On a drone's back a small head sweeps a laser ranger 60 degrees to each side. This part is the lower half of the head and its pivot.

Datum: the sweep axis; z = 0 where the upper half meets it, front toward -y.
- Ranger: 18 x 11 x 5.5 mm, centred on z = 0, from y = -9.2 to -3.7.
- Front window: 19.6 x 13.6 mm, its outer face near y = -11.2. Its rim, 20.3 x 14.3 mm from y = -10.15 to -9.2, lies between the shell's front wall and the ranger and keeps both in.
- Base: flat top at z = -9.1; bore 9.9 mm at the top, narrowing to 9.7 at its lower end, z = -14.6.
- Gear wheel: 4.3 mm high, from z = -14.7 to -19.0; its bore is 8.8 mm with a flat 4 mm from the axis.
- The ranger's lead has a plug 5.7 mm over its corners and must go down through the pivot.
- Upper half: 1.1 mm screw holes at (±5.3, 6.8). The base has 3 mm driver holes below them.
- Torque: 0.03 N m at most.
- Volume: 60,000 a year.

The lead decides the pivot: it has to be hollow, with a bore that narrows from 6.4 to about 6.1 mm and still passes the 5.7 mm plug. Since the head only sweeps, the lead can twist and no sliding contact is needed.

Head and pivot are one ABS moulding, so no joint lies between them. The spigot is 9.7 mm across at the top, tapers with the base's bore and runs in it with 0.1 mm all round. A collar 12.2 mm across rests on the base and carries the head.

Below the journal the spigot steps down to 8.8 mm with a flat, which takes the wheel's torque; glue only keeps the wheel on.

The half shell has 1.1 mm walls and is open at the front for the window. The stepped ears on its sides are hollow too: solid, they would be up to 4.6 mm across and over 3 mm deep, about three times the wall, so they would sink and lengthen the moulding cycle. The room is therefore carried out into them from z = 0, with the ears' own 8 degree draft, and leaves 1.1 mm all round: to x = ±11.8 between y = -7.4 and 8.4, 2.9 mm deep, and on to x = ±13.9 between y = -4.9 and 6.9, 2.1 mm deep. Two stepped ribs hold the ranger from below and behind, with 0.02 mm to spare. Two screws enter from below through wells, which line up with the base's driver holes when the head faces forward.

The part in CadQuery (millimetres):

```python
"""Turret bottom."""

import math
import cadquery as cq

WALL = 1.2
DRAFT, TAPER = 0.6, 1  # degrees, on walls and on round posts
PLAY = 0.1  # on each side of a running fit
SCREW_CLEAR, SCREW_WELL = 1.6, 3.1  # thread-forming screws
HOOD_Z = 101.5
COLLAR_H = 2
TURRET_NECK_Z = 112.4
TURRET_Z, HEAD_W, HEAD_H, HEAD_Y = 121.5, 23, 17, (-11.5, 12.5)
EARS = [(12.9, (-8.5, 9.5), 8), (15, (-6, 8), 6.4)]  # two steps on each side of the head: x, both ends, height
SPIGOT_D, SPIGOT_BORE = 9.6, 6.4  # passes the laser's 4-pole JST SH plug, 5.7 over its corners
GEAR_W = 3
TURRET_HEAD_SCREW = (5.3, 6.8)

HEAD_WALL = 1.1
GEAR_Z = HOOD_Z - WALL + COLLAR_H + 0.2
JOURNAL_Z = GEAR_Z + GEAR_W + 1.4  # lower end of the base's journal
WHEEL_SEAT_D, WHEEL_FLAT = SPIGOT_D - 0.8, 4
TURRET_PANE = (HEAD_W - 3.4, HEAD_H - 3.4)


def tan(degrees):
    return math.tan(math.radians(degrees))


def level(z):
    return cq.Workplane("XY", origin=(0, 0, z))


def rounded(width, height, r):
    return cq.Sketch().rect(width, height).vertices().fillet(r)


def slab(x, ends, depth, r, draft, inset=0):
    """A rounded block from z = 0 down, narrowing by the draft, with every side moved in by inset."""
    depth -= inset
    r = max(r - inset, 0.2 + depth * tan(draft))
    profile = rounded(2 * (x - inset), ends[1] - ends[0] - 2 * inset, r)
    return (
        cq.Workplane("XY", origin=(0, sum(ends) / 2, 0))
        .placeSketch(profile)
        .extrude(-depth, taper=draft)
    )


def turret_head_body(inset=0):
    """The lower half of the head; with inset, the room in it."""
    front = rounded(HEAD_W + 0.3 - 2 * inset, HEAD_H + 0.02 - 2 * inset, 3.6 - inset)
    return slab(HEAD_W / 2, HEAD_Y, HEAD_H / 2, 1.2, 1, inset).intersect(
        cq.Workplane("XZ").placeSketch(front).extrude(15, both=True)
    )


def flatted(z, inset=0):
    """Outline of the flatted end of the spigot, on which the wheel is keyed."""
    r, flat = WHEEL_SEAT_D / 2 - inset, WHEEL_FLAT - inset
    x = math.sqrt(r ** 2 - flat ** 2)
    return level(z).moveTo(x, -flat).threePointArc((0, r), (-x, -flat)).close().val()


bottom = turret_head_body()
for x, ends, height in EARS:
    bottom = bottom.union(slab(x, ends, height / 2, 1, 8))
bottom = bottom.cut(turret_head_body(HEAD_WALL))
for x, ends, height in EARS:  # the room runs on into the ears, so that they don't sink
    bottom = bottom.cut(slab(x, ends, height / 2, 1, 8, HEAD_WALL))
bottom = bottom.cut(
    cq.Workplane("XZ", origin=(0, HEAD_Y[0] + HEAD_WALL + 0.2, 0))
    .placeSketch(rounded(*TURRET_PANE, 2))
    .extrude(HEAD_WALL + 1.2)
)

floor = -(HEAD_H / 2 - 0.7)
screws = [(side * TURRET_HEAD_SCREW[0], TURRET_HEAD_SCREW[1]) for side in (1, -1)]
bottom = bottom.union(
    level(floor).pushPoints(screws).circle((SCREW_WELL + 2.2) / 2).extrude(-floor, taper=TAPER)
)

# stepped ribs hold the laser module
for y, start, top in [(-7, floor, -5.52), (-3.68, -5.52, -3.5)]:
    bottom = bottom.union(
        level(start)
        .pushPoints([(side * 6, (y - 1.5) / 2) for side in (1, -1)])
        .rect(1.1, -1.5 - y)
        .extrude(top - start, taper=DRAFT)
    )

bottom = bottom.cut(
    level(-HEAD_H / 2 - 1)
    .pushPoints(screws)
    .circle((SCREW_WELL + 0.2) / 2)
    .extrude(HEAD_H / 2 + 1 - WALL, taper=DRAFT)
)
bottom = bottom.cut(level(0).pushPoints(screws).circle(SCREW_CLEAR / 2).extrude(-2))

neck, journal, end = [z - TURRET_Z for z in (TURRET_NECK_Z + 0.05, JOURNAL_Z - PLAY, GEAR_Z)]
wheel_seat = cq.Solid.makeLoft([flatted(journal), flatted(end, (journal - end) * tan(DRAFT))])
bore_top = -HEAD_H / 2 + 2
bottom = (
    bottom
    # thrust face and hollow spigot
    .union(level(-HEAD_H / 2).circle((SPIGOT_D + 2.6) / 2).extrude(neck + HEAD_H / 2))
    .union(level(neck).circle((SPIGOT_D + 0.1) / 2).extrude(journal - neck, taper=TAPER))
    .union(cq.Workplane(obj=wheel_seat))
    .cut(level(bore_top).circle(SPIGOT_BORE / 2).extrude(end - 1 - bore_top, taper=DRAFT))
)

result = bottom
```
